An optical encoder has to sit in line with a knee drive's output shaft, and this part holds it there. It also keeps the drive's main bearing from walking out under about 65 N of end thrust.

Measure from the housing's boss face, outward positive. The boss is 55 mm across with a 40 H7 bore and three M3 threads at radius 23.5 (90, 210, 330 degrees). The bearing's outer ring ends at -5.5. A nut 28 mm over its corners turns in the middle up to 2.5.

The encoder's flange is 40 mm across and seats at 39. It has a 20 mm pilot 3 mm long, and M3 threads at radius 15 (30, 150, 270 degrees). A coupling of 16 × 22 mm joins the shafts from 5 to 27. Its outer set screw, at 23.5 and 20 degrees, is tightened last.

Indoor use; two pieces a year.

Alignment decides the process: spigot and encoder seat are turned from 6061 bar in one chucking, so they share an axis. The screw holes follow on the mill.

- The 39.92 mm spigot enters the boss and stops 0.1 mm short of the bearing's ring. The ring can't walk out, and the part still seats on the boss face.
- The 37 mm bore clears nut and coupling and leaves a 9 mm wall. Long M3 screws run down inside that wall to the boss, with their heads sunk 10 mm.
- A 4 mm end wall takes the encoder's pilot. The encoder's screws go in from inside, before the part is mounted, and their heads fit within the bore.
- A 6 mm hole in the side, at 23.5 mm and 20 degrees, lets a key reach the coupling's last screw.
- A shallow groove runs round the outside.

The model, in FreeCAD:

```python
"""Encoder standoff. Its spigot holds the main bearing; the side hole reaches the coupling's screw.
z points outward, and the housing's boss face lies at z = 81."""

import FreeCAD as App
import Part
from FreeCAD import Vector

CLEAR = {2: 2.2, 3: 3.4, 4: 4.5, 5: 5.5}
LEAD_IN = 0.5
BOSS_D = 55
BOSS_TO = 81
MAIN_BEARING = (17, 40, 17.5)
MAIN_AT = 58
MAIN_TOP = MAIN_AT + MAIN_BEARING[2]
STANDOFF_TO, STANDOFF_END, STANDOFF_BORE, STANDOFF_SCREWS, STANDOFF_SUNK = 120, 4, 37, (23.5, (90, 210, 330)), 10
ACCESS_Z, ACCESS_D, ACCESS_ANGLE = 104.5, 6, 20
STANDOFF_GROOVE = (BOSS_D - 1, 88, 1)  # diameter, place and width
ENCODER_PILOT = 20
ENCODER_SCREWS = (15, (30, 150, 270))


def turn(angle, point):
    return App.Rotation(Vector(0, 0, 1), angle).multVec(point)


def circle_of(pattern, z=0):
    radius, angles = pattern
    return [turn(a, Vector(radius, 0, z)) for a in angles]


def turned(points, edge=LEAD_IN):
    """Revolves (diameter, z) corners; those with a third figure get that share of the chamfer."""
    corners = []
    for before, here, after in zip([points[-1], *points], points, [*points[1:], points[0]]):
        at = Vector(here[0] / 2, 0, here[1])
        if len(here) > 2:
            for p in (before, after):
                way = (Vector(p[0] / 2, 0, p[1]) - at).normalize()
                corners.append(at + way * (edge * here[2]))
        else:
            corners.append(at)
    profile = Part.Face(Part.makePolygon([*corners, corners[0]]))
    return profile.revolve(Vector(0, 0, 0), Vector(0, 0, 1), 360)


def drilled(places, d, depth):
    """The holes of one diameter and depth below each place."""
    return [Part.makeCylinder(d / 2, depth, place, Vector(0, 0, -1)) for place in places]


spigot, roof = MAIN_BEARING[1] - 0.08, STANDOFF_TO - STANDOFF_END
d, z, width = STANDOFF_GROOVE
standoff = turned([(STANDOFF_BORE, MAIN_TOP + 0.1), (spigot, MAIN_TOP + 0.1, 0.6), (spigot, BOSS_TO), (BOSS_D, BOSS_TO, 1),
                   (BOSS_D, z), (d, z), (d, z + width), (BOSS_D, z + width), (BOSS_D, STANDOFF_TO, 1),
                   (ENCODER_PILOT, STANDOFF_TO, 1), (ENCODER_PILOT, roof), (STANDOFF_BORE, roof)])

screws = circle_of(STANDOFF_SCREWS, STANDOFF_TO)
holes = drilled(screws, 6, STANDOFF_SUNK)
holes += drilled(screws, CLEAR[3], STANDOFF_TO - BOSS_TO)
holes += drilled(circle_of(ENCODER_SCREWS, STANDOFF_TO), CLEAR[3], STANDOFF_END)
holes.append(Part.makeCylinder(ACCESS_D / 2, BOSS_D, Vector(0, 0, ACCESS_Z), turn(ACCESS_ANGLE, Vector(1, 0, 0))))
for hole in holes:
    standoff = standoff.cut(hole)

result = standoff
Part.show(result)
```
